To notice the end of a module row in time, a robot looks at the frame's side ahead of its wheels. This part holds that sensor. Widths (x) are from the end unit's middle, depths inward from its plate's inner face; all lie at one height.

1. Plate: two M4 threads at x 203, 6 mm above and below that height.
2. Sensor: M12 x 1 barrel, 25 g, at x 260, pointing inward. Its nose is at depth 64, its thread runs from 22 to 64, and it has two nuts, 17 across flats and 4 thick.
3. Guide roller: 100 mm in diameter, upright, axis at x 160 and depth 54.
4. Housing rim: inner face at x 223.6, from the plate to depth 26.
5. Outdoors, in sand. The same part must serve both sides.
6. 1,000 a year.

The way from plate to sensor leads through a gap between roller and rim, so the arm is a strip bent twice. Its foot lies on the plate. The leg runs inward at x 216 to 219, about 9 mm from the roller and over 4 from the rim. The outer run then passes under the rim at depth 38 to 41, with 12 mm to spare.

There a 12.3 mm hole takes the sensor between its two nuts. They have thread on both sides, so the nose can be set to depth 64.

The strip is 24 mm wide, which leaves 3.5 mm beside the nuts, and 3 mm thick, ample for a 25 g sensor. It is symmetrical about its long axis, so turned half round it fits the other side. 5052 sheet is laser-cut, bent, tumbled and anodised; no tool is needed.

CAD program (build123d, mm):

```python
"""Sensor arm. x is from the end unit's middle; the plate's inner face is z = 0, and inward is -z, so a depth of 38 is z = -38."""

from build123d import *

BEND = 1.5  # inner radius of a bend, in thicknesses
WHEEL_X = 160
ROLLER_D = 100
ROLLER_Z = -54
LOOK_AHEAD, STAND_OFF = 100, 40  # before the wheels, and off the frame's side; steps, skew and the rollers' setting make that 32 to 66
SENSOR_NOSE = -26  # along z, from the outer run's face at depth 38
ARM_T, ARM_W, ARM_X, ARM_SCREWS = 3, 24, 217.5, [(203, -6), (203, 6)]
ARM_REACH = ROLLER_D / 2 - ROLLER_Z + SENSOR_NOSE - STAND_OFF


def bent(line, thickness, width):
    """A strip bent square at the shop's inner radius; the line follows its middle in the XZ plane."""
    p = [Vector(*corner) for corner in line]
    left = [Vector(a.Y - b.Y, b.X - a.X).normalized() * thickness / 2 for a, b in zip(p, p[1:])]
    shifts = [left[0], *[a + b for a, b in zip(left, left[1:])], left[-1]]
    with BuildPart() as strip:
        with BuildSketch(Plane.XZ) as section:
            Polygon(*[a - s for a, s in zip(p, shifts)], *[a + s for a, s in zip(p, shifts)][::-1], align=None)
            for k in range(1, len(p) - 1):
                inside = shifts[k] if left[k - 1].cross(left[k]).Z > 0 else -shifts[k]
                fillet(section.vertices().sort_by_distance(p[k] + inside)[0], BEND * thickness)
                fillet(section.vertices().sort_by_distance(p[k] - inside)[0], (BEND + 1) * thickness)
        extrude(amount=width / 2, both=True)
    return strip.part


ARM_SENSOR = WHEEL_X + LOOK_AHEAD
ARM_LINE = [(ARM_SCREWS[0][0] - 8, -ARM_T / 2), (ARM_X, -ARM_T / 2), (ARM_X, -ARM_REACH - ARM_T / 2), (ARM_SENSOR + ARM_W / 2, -ARM_REACH - ARM_T / 2)]

with BuildPart() as arm:
    add(bent(ARM_LINE, ARM_T, ARM_W))
    fillet(arm.edges().filter_by(Axis.Z).group_by(Axis.X)[-1], 8)
    with Locations(*ARM_SCREWS):
        Hole(2.25)
    with Locations((ARM_SENSOR, 0)):
        Hole(6.15)

result = arm.part
```
